Between a lamp's housing and its nose sits a joining piece. Take the housing's front end and the beam axis as datums. The housing is round, 82 mm in radius, and below it becomes a box 140 mm wide whose front is open down to 110 mm under the axis and has to be closed. Along each side of the housing runs a rail, whose outer face lies 87 mm from the axis and carries a strip 36 mm high. The nose's flat rear face lies 17 mm ahead. Four M4 screws run through from the nose into the housing, 72.5 mm to each side and 22 mm above and below the axis. Two 8 mm focus rods, 58 mm to each side, must be held parallel. The LED on them moves back to 74 mm behind the nose's rear face and lights a 175 mm lens, 52 mm ahead of that face. A rack 10 mm wide passes through, reaching 78 mm below the axis. Nose and doors hang on it with about 15 N, 100 mm ahead. 3,000 a year.

Round above, square below, with bosses and an opening: that is a casting, so I die-cast it in aluminium with 3 mm walls and draft. An apron closes the box's front down to 110 mm.

The light opening has a radius of 50 mm. From the rearmost LED position it lights the lens out to a radius of 50 × 126 / 74 = 85 mm, nearly its edge. A slot 16 mm wide, reaching 80 mm below the axis, lets the rack through.

The rods decide the accuracy. Each gets a boss over the ring's full 17 mm, drilled and reamed to 8.03 mm after casting, and is glued in. The long seats keep the rods parallel, and the bosses' rear faces can stop the moving LED carriage. The screw holes are cast to size. The hanging nose pulls each upper screw with only 1,500 / 44 / 2 = 17 N. Powder coat finishes it.

CAD program (CadQuery, mm):

```python
"""Front ring. x runs forward along the beam axis, with the housing's front end at x = 72; z points up."""

from math import atan2, degrees, hypot, radians, sqrt, tan
import cadquery as cq

BARREL_FRONT = 72
BODY_HALF = 70
PORTS = [(y, z) for y in (-72.5, 72.5) for z in (-22, 22)]
RAIL_Y = 87
STRIP_H = 36
RING_R, RING_FRONT, RING_T, APRON_Z, LIGHT_R, RACK_GATE, OPENING_DRAFT = 84, 89, 3, -110, 50, (16, 80), 3
ROD_D = 8
ROD_Y = 58
ROD_BOSS_D = 14
X = cq.Vector(1, 0, 0)


def post(at, along, d, length, draft=0):
    """A round boss or hole that narrows by its draft."""
    at = cq.Vector(*at)
    if draft:
        solid = cq.Solid.makeCone(d / 2, d / 2 - length * tan(radians(draft)), length, at, along)
    else:
        solid = cq.Solid.makeCylinder(d / 2, length, at, along)
    return cq.Workplane(obj=solid)


def drafted(plane, outline, length, draft):
    """Lofts from outline(0) to the same outline inset by the draft."""
    end = outline(length * tan(radians(draft))).moved(cq.Location(cq.Vector(0, 0, length)))
    return plane.placeSketch(outline(0), end).loft()


def rounded(width, height, r):
    return cq.Sketch().rect(width, height).vertices().fillet(r).reset()


def keyhole(r, floor, inset):
    """The housing's outline, round above and square below."""
    half, low, corner = BODY_HALF - inset, floor + inset, 8 - inset
    r, neck = r - inset, 10 + inset
    # centre of the neck fillet, and where that fillet meets the round
    neck_y = half + neck
    neck_z = -sqrt((r + neck) ** 2 - neck_y**2)
    meet_y, meet_z = neck_y * r / (r + neck), neck_z * r / (r + neck)
    wire = (
        cq.Workplane("XY")
        .moveTo(corner - half, low)
        .lineTo(half - corner, low)
        .tangentArcPoint((half, low + corner), relative=False)
        .lineTo(half, neck_z)
        .tangentArcPoint((meet_y, meet_z), relative=False)
        .threePointArc((0, r), (-meet_y, meet_z))
        .tangentArcPoint((-half, neck_z), relative=False)
        .lineTo(-half, low + corner)
        .tangentArcPoint((corner - half, low), relative=False)
        .close()
        .val()
    )
    return cq.Sketch().face(wire)


def light_opening(x):
    """Passes the light and the rack through a cast wall whose front lies at x; it narrows rearward by its draft."""
    width, height = RACK_GATE
    gate = drafted(
        cq.Workplane(cq.Plane((x, 0, -height / 2), (0, 1, 0), (-1, 0, 0))),
        lambda inset: rounded(width - 2 * inset, height - 2 * inset, 2 - inset),
        RING_T,
        OPENING_DRAFT,
    )
    return gate.union(post((x, 0, 0), -X, 2 * LIGHT_R, RING_T, OPENING_DRAFT))


RING_L = RING_FRONT - BARREL_FRONT


def ring_shell(inset, draft):
    back = cq.Workplane("YZ", origin=(BARREL_FRONT, 0, 0))
    body = drafted(back, lambda i: keyhole(RING_R, APRON_Z, inset + i), RING_L - inset, draft)
    # pads in line with the rails
    pads = drafted(
        cq.Workplane("YZ", origin=(BARREL_FRONT, 0, 0)),
        lambda i: rounded(
            2 * (RAIL_Y - inset - i), STRIP_H + 2 - 2 * (inset + i), 4.5 - inset - i
        ),
        RING_L - inset,
        draft,
    )
    return body.union(pads).edges(">X").fillet(1)


def screw_boss(y, z):
    return drafted(
        cq.Workplane(cq.Plane((RING_FRONT - 1, 0, 0), (0, 1, 0), (-1, 0, 0))),
        lambda inset: cq.Sketch()
        .push([(1.1 * y, 1.1 * z)])
        .slot(0.2 * hypot(y, z), 12 - 2 * inset, degrees(atan2(z, y)))
        .reset(),
        RING_L - 1,
        2.5,
    )


def front_ring_casting():
    outside = ring_shell(0, 1.5)
    ring = outside.cut(ring_shell(RING_T, 2.5))
    for y, z in PORTS:  # screw bosses, tied to the wall
        ring = ring.union(screw_boss(y, z))
    ring = ring.intersect(outside).cut(light_opening(RING_FRONT))
    for y, z in PORTS:
        ring = ring.cut(post((BARREL_FRONT, y, z), X, 5.9, RING_L, 2.4))
    for s in (-1, 1):
        ring = ring.union(post((RING_FRONT - 1, s * ROD_Y, 0), -X, ROD_BOSS_D + 1.5, RING_L - 1, 2.5))
        ring = ring.cut(post((BARREL_FRONT, s * ROD_Y, 0), X, ROD_D - 1, RING_L, 2.5))
    return ring


ring = front_ring_casting()
for s in (-1, 1):
    at = (BARREL_FRONT, s * ROD_Y, 0)
    ring = ring.cut(post(at, X, ROD_D + 0.03, RING_L + 1))
    ring = ring.cut(post(at, X, ROD_D + 1, (ROD_D + 1) / 2 - 1, 45))

result = ring
```
